Background: the upright shaft of a small drone's rotor joins a plastic gear at the bottom to a propeller at the top.

Datum: underside of the gear's hub, z up.
- Gear: bore 3.00 mm, with a 0.3 mm chamfer at its lower end, hub from z 0 to z 6.1. It must turn with the shaft and can't be allowed to slip down.
- Two ball bearings, 3 mm bore, at z 6.1–8.1 and z 31.6–33.6. The shaft, with the gear on, goes through them from below by hand.
- Propeller: bore 3.04 mm, from z 34.1 up to a floor at z 47.6, with a flat 1.07 mm from the axis near the floor. An M1.6 screw crosses it at z 38.6, parallel to that flat.
- The rotor can drop 0.5 mm; a rest stands below at z −1.65.
- Torque 23.5 mN·m at 5,900 rpm, 40 mN·m at peak; lift 1.67 N; hard knocks on the propeller in crashes.
- Damp grass.
- Quantity: 200,000 a year.

Torque doesn't size this shaft: 40 mN·m is 16 × 40/(π × 27) = 7.5 MPa, and a few times that at the cross hole. The bearings set the diameter, and crashes set the material. I use bolt steel 23MnB4, which heads cold and then hardens, with nickel against damp.

Heading forms a head 4.6 mm across and 1 mm thick, so lift pulls the gear up by its hub rather than by the press fit. The head still clears the rest by 0.15 mm when the rotor drops.

Under the gear, up to z 5.8, a knurl of 3.1 mm bites the 3.00 mm bore. Above it the shaft is 2.99 mm over the nickel, so it slides through both bearings. 

A flat 0.45 mm deep over the last 5 mm takes the propeller's torque and lines up the cross holes. The cross hole at z 38.6 is tapped M1.6, so the screw needs no nut.

CAD program (build123d, mm):

```python
"""Rotor shaft. Z 0 is the top of its head, where the gear's hub sits; GEAR_HUB_Z, TOWER_Z, CROSS_Z and SHAFT_TOP are heights in the whole drone, where that face lies at GEAR_HUB_Z."""

from build123d import *

GEAR_HUB_Z = 83.4
SHAFT_D, SHAFT_HEAD, SHAFT_TOP, SHAFT_CHAMFER = 3, (4.6, 1), 131, 0.3
SHAFT_KNURL, SHAFT_SLIP = 3.1, 2.99  # under the gear; above it, where it slides through the bearings
SHAFT_FLAT = (0.45, 5)  # depth and length; it clocks and drives the propeller
TOWER_Z = 89.5
CROSS_Z = 122


def block(x0, x1, y0, y1, z0, z1):
    return Solid.make_box(abs(x1 - x0), abs(y1 - y0), abs(z1 - z0), Plane((min(x0, x1), min(y0, y1), min(z0, z1))))


def knurl_end():
    return TOWER_Z - 0.3 - GEAR_HUB_Z


def shaft_profile(ground=True):
    r, slip, top, (head, thick) = SHAFT_KNURL / 2, SHAFT_SLIP / 2, SHAFT_TOP - GEAR_HUB_Z, SHAFT_HEAD
    shank = [(r, knurl_end()), (slip, knurl_end()), (slip, top - SHAFT_CHAMFER)] if ground else [(r, top - SHAFT_CHAMFER - (r - slip))]
    return [(0, -thick), (head / 2 - 0.25, -thick), (head / 2, 0.25 - thick), (head / 2, 0), (r + 0.2, 0), (r, 0.2), *shank, (slip - SHAFT_CHAMFER, top), (0, top)]


with BuildPart() as shaft:
    with BuildSketch(Plane.XZ):
        Polygon(*shaft_profile(), align=None)
    revolve(axis=Axis.Z)
    with Locations((0, 0, CROSS_Z - GEAR_HUB_Z)):
        Cylinder(0.8, 2 * SHAFT_D, rotation=(90, 0, 0), mode=Mode.SUBTRACT)  # tapped M1.6
    top = SHAFT_TOP - GEAR_HUB_Z
    add(block(SHAFT_SLIP / 2 - SHAFT_FLAT[0], SHAFT_D, -SHAFT_D, SHAFT_D, top - SHAFT_FLAT[1], top), mode=Mode.SUBTRACT)

result = shaft.part
```
